Cover a mains rectifier on the side of a round motor housing, and carry its four terminals. Zero is the rectifier's screw hole on the housing; x points outward, y sideways, z up.

The housing is about 84 mm across, its axis at x −41.2; from z −12.5 down to −19.5 it widens to about 88. A flat milled across it at x 0, from z −19.5 to 12.75, seats the rectifier. The rectifier is 30 wide and 4.6 thick, from z −11 to 9. Its M3 screw clamps a steel sleeve, 6 mm across, that ends at x 13.6 under a 7 mm washer.

Terminals are 0.8 mm thick and 6.3 mm wide. One has its tip at x 11.3, y −11.6, z −18; three are at x 14, z −25, y −1.6, 5.9 and 13.4. Each has a notch, 2.2 high and 2.5 deep, in its outer edge, 8 mm above the tip. Receptacles push on from below.

The parts carry 220 V and warm up. The cover must not take the screw's clamping force. Keep within x 30. 3,000 a year.

It is a hood, open toward the housing and below, with a skirt round the three lower terminals. The skirt's front wall ends at z −22.5, 2.5 mm above their tips, so a bare blade can be touched: all four need fully insulated receptacles, and the supply must be cut before one is pulled off. Polycarbonate of flame class V0 suits live, warm parts, and moulding forms every shelf and slit in one shot.

Two shelves reach back from the front wall, each slit 1 mm wide for the 0.8 mm blades. The blades' notches straddle them, so the shelves take the push and pull of plugging. Barriers 1.4 mm thick stand between the three neighbouring blades.

Every shelf, barrier and slit runs in x, so the mould opens in that direction without slides.

The screw sits in a well whose 3.1 mm floor has a 6.1 mm hole round the sleeve. The floor ends level with the sleeve, and the washer laps it by about 0.4 mm a side. The steel takes the clamping force, and the cover is merely held.

Walls are 1.8 mm, those round the well and on the skirt's side toward the lone terminal 1.3 to 1.7. The back edge lies on the housing's flat, and beside it follows the round with a 0.3 mm gap, which opens to about 1 mm at the side walls.

CAD program (FreeCAD, mm):

```python
"""Rectifier cover."""

import FreeCAD as App
import Part
from FreeCAD import Vector
from math import radians, sin, tan

SPACER_D, SPACER_WIDTH = 6, 10
CASE_DRAFT = 0.7
STOCK = 0.5  # left on castings where they are machined
BELL_H, BELL_D, CROWN_D, CROWN_R, BELL_STEP = 71, 88.4, 84.6, 3.5, (22, 29)
BRIDGE_R = 41.2
BRIDGE_H = 41.5
BRIDGE_LAND_T = 3.6
LEG_YS = (-12.5, -2.5, 5, 12.5)
LEG_W = 1
BLADE_W = 6.3
BLADE_T = 0.8
BLADE_L = 8
BLADE_HEAD, BLADE_NOTCH, BLADE_WING = 4, 2.5, 2.8
BLADE_YS = [y + (LEG_W + BLADE_T) / 2 for y in LEG_YS]
BLADE_TIPS = [(11.3, BLADE_YS[0], -18), *[(14, y, -25) for y in BLADE_YS[1:]]]  # plus stands alone, beside the skirt
BLOCK_W, BLOCK_TOP, BLOCK_FOOT, BLOCK_TOP_X, BLOCK_FOOT_X = 36, 12.5, -18.5, 19.3, 22.3
SKIRT_Y, SKIRT_FOOT, SKIRT_X, SKIRT_CORNER = -7.8, -26.5, 21, 4
BRIDGE_SEAT = (BLOCK_FOOT - 1, BLOCK_TOP + 0.25)
BLOCK_WALL, BLOCK_BACK, BLOCK_GAP, BLOCK_WELL_D, BLOCK_BOSS_X = 1.8, -2, 0.3, 7.6, 10.5
LEDGE_T, BARRIER_T, SLIT_W = 2.2, 1.4, 1
WASHER_X = BRIDGE_LAND_T + SPACER_WIDTH


def slope(angle, length):
    return tan(radians(angle)) * length


def rounded(corners, radii):
    """A closed wire through the corners; radii: {corner's number: fillet}."""
    joints = []
    for k, corner in enumerate(corners):
        if k not in radii:
            joints.append([corner])
            continue
        r = radii[k]
        back = (corners[k - 1] - corner).normalize()
        ahead = (corners[(k + 1) % len(corners)] - corner).normalize()
        angle = back.getAngle(ahead) / 2
        length = r / tan(angle)
        middle = (back + ahead).normalize() * (r / sin(angle) - r)
        joints.append([corner + back * length, corner + middle, corner + ahead * length])
    edges = []
    for k, joint in enumerate(joints):
        if len(joint) == 3:
            edges.append(Part.Arc(*joint).toShape())
        edges.append(Part.LineSegment(joint[-1], joints[(k + 1) % len(joints)][0]).toShape())
    return Part.Wire(edges)


def turned(profile, radii=()):
    """A body of revolution about Z from (diameter, z) corners; radii: {corner's number: fillet}."""
    corners = [Vector(d / 2, 0, z) for d, z in profile]
    return Part.Face(rounded(corners, radii)).revolve(Vector(0, 0, 0), Vector(0, 0, 1), 360)


def taper(d, start, end, angle):
    """A drafted pin or boss, d across at the level start, that narrows toward end."""
    return turned([(0, start), (d, start), (d - 2 * slope(angle, abs(end - start)), end), (0, end)])


BELL_PARTING = -STOCK


def bell_skin(gap=0.0):
    (low, high), foot, crown = BELL_STEP, BELL_D + 2 * gap, CROWN_D + 2 * gap
    return turned([(0, BELL_PARTING), (foot, BELL_PARTING), (foot - 2 * slope(CASE_DRAFT, low), low), (crown, high),
                   (crown - 2 * slope(CASE_DRAFT, BELL_H - high), BELL_H), (0, BELL_H)], {2: 10, 3: 8, 4: CROWN_R})


def block_face(x, inset, draft):
    """The block's outline at x, drawn in by the draft there."""
    half, top, past = BLOCK_W / 2 - inset - draft, BLOCK_TOP - inset - draft, 2 * inset - draft
    side = SKIRT_Y + draft
    corners = [(-half, BLOCK_FOOT - past), (side, BLOCK_FOOT - past), (side, SKIRT_FOOT - past), (half, SKIRT_FOOT - past),
               (half, top), (-half, top)]
    radii = {k: 0.6 - draft for k in range(6)}
    radii[1] = 0.6 + draft  # the inner corner
    return rounded([Vector(x, y, z) for y, z in corners], radii)


def block_solid(inset):
    """The rectifier cover's outside, or with an inset the room in it: a hood, open below, and a skirt round the three lower blades."""
    past, length = 2 * inset, BLOCK_FOOT_X - BLOCK_BACK + 1
    block = Part.makeLoft([block_face(BLOCK_BACK, inset, 0), block_face(BLOCK_BACK + length, inset, slope(1, length))], True, True)
    low, knee = SKIRT_FOOT - past - 1, SKIRT_FOOT + SKIRT_CORNER
    corner = [(SKIRT_X + 1, low), (SKIRT_X + 1, knee), (SKIRT_X - inset, knee)] if inset else [(SKIRT_X - SKIRT_CORNER - 1, low), (SKIRT_X, knee)]
    side = [(BLOCK_BACK, BLOCK_TOP + 1), (BLOCK_BACK, low), *corner, (SKIRT_X - inset, BLOCK_FOOT + 0.6 + inset / 2),
            (BLOCK_FOOT_X - inset, BLOCK_FOOT + 0.9 + inset / 2), (BLOCK_TOP_X - inset, BLOCK_TOP + 1)]
    points = [Vector(x, -BLOCK_W, z) for x, z in side]
    return block.common(Part.Face(Part.makePolygon(points + points[:1])).extrude(Vector(0, 2 * BLOCK_W, 0)))


def block_well():
    """The well for the screw's head, and under it the hole in which the spacer has play."""
    hole = SPACER_D + 0.1
    well = turned([(0, BLOCK_BOSS_X), (hole, BLOCK_BOSS_X), (hole + 0.1, WASHER_X), (BLOCK_WELL_D, WASHER_X),
                   (BLOCK_WELL_D + 0.4, BLOCK_FOOT_X), (0, BLOCK_FOOT_X)])
    return well.rotated(Vector(0, 0, 0), Vector(0, 1, 0), 90)


def block_web(x, y, z):
    """A wall inside the cover between the pairs y and z, from its edge at x to the front, toward which it thickens."""
    wires = []
    for at, d in ((x, 0), (BLOCK_FOOT_X, slope(0.55, BLOCK_FOOT_X - x))):
        points = [Vector(at, y[0] - d, z[0] - d), Vector(at, y[1] + d, z[0] - d),
                  Vector(at, y[1] + d, z[1] + d), Vector(at, y[0] - d, z[1] + d)]
        wires.append(Part.makePolygon(points + points[:1]))
    return Part.makeLoft(wires, True, True)


half, wall_y = BLOCK_W / 2 - BLOCK_WALL / 2, SKIRT_Y + BLOCK_WALL
(plus_x, _, plus_z), (rear_x, _, rear_z) = [(x - BLADE_W / 2, y, z + BLADE_L) for x, y, z in BLADE_TIPS[:2]]
ledge = lambda z: (z + 0.06, z + LEDGE_T - 0.06)
room = block_solid(BLOCK_WALL)
# The ledges that carry the blades, the skirt's side wall toward the plus blade, and the barriers between the blades
webs = [block_web(plus_x, (-half, wall_y - 0.5), ledge(plus_z)), block_web(rear_x, (SKIRT_Y + 0.5, half), ledge(rear_z)),
        block_web(plus_x - 0.5, (SKIRT_Y, wall_y - 0.3), (BLOCK_FOOT, plus_z + LEDGE_T + 0.5))]
webs += [block_web(rear_x - BLADE_WING, ((a + b - BARRIER_T) / 2, (a + b + BARRIER_T) / 2), (SKIRT_FOOT - 1, rear_z + BLADE_HEAD))
         for a, b in zip(BLADE_YS[1:], BLADE_YS[2:])]
webs += [block_web(BLOCK_BACK, (SKIRT_Y - 1, wall_y - 0.3), (SKIRT_FOOT - 1, BLOCK_FOOT + 1))]
boss = taper(BLOCK_WELL_D + 2 * BLOCK_WALL, BLOCK_FOOT_X, BLOCK_BOSS_X, 2).rotated(Vector(0, 0, 0), Vector(0, 1, 0), 90)
for web in (*webs, boss):
    room = room.cut(web)

bell = bell_skin(BLOCK_GAP).rotated(Vector(0, 0, 0), Vector(0, 0, 1), 180).translated(Vector(-BRIDGE_R, 0, -BRIDGE_H))
bell = bell.cut(Part.makeBox(BLOCK_W, 2 * BLOCK_W, BELL_H, Vector(0, -BLOCK_W, BRIDGE_SEAT[0] + BLOCK_GAP)))

cover = block_solid(0)
for hollow in (room, block_well(), bell):
    cover = cover.cut(hollow)
for x, y, z in BLADE_TIPS:
    corner = Vector(x - BLADE_W / 2 - BLADE_NOTCH, y - SLIT_W / 2, z + BLADE_L - 0.5)
    cover = cover.cut(Part.makeBox(BLADE_W, SLIT_W, LEDGE_T + 1, corner))

result = cover
Part.show(result)
```
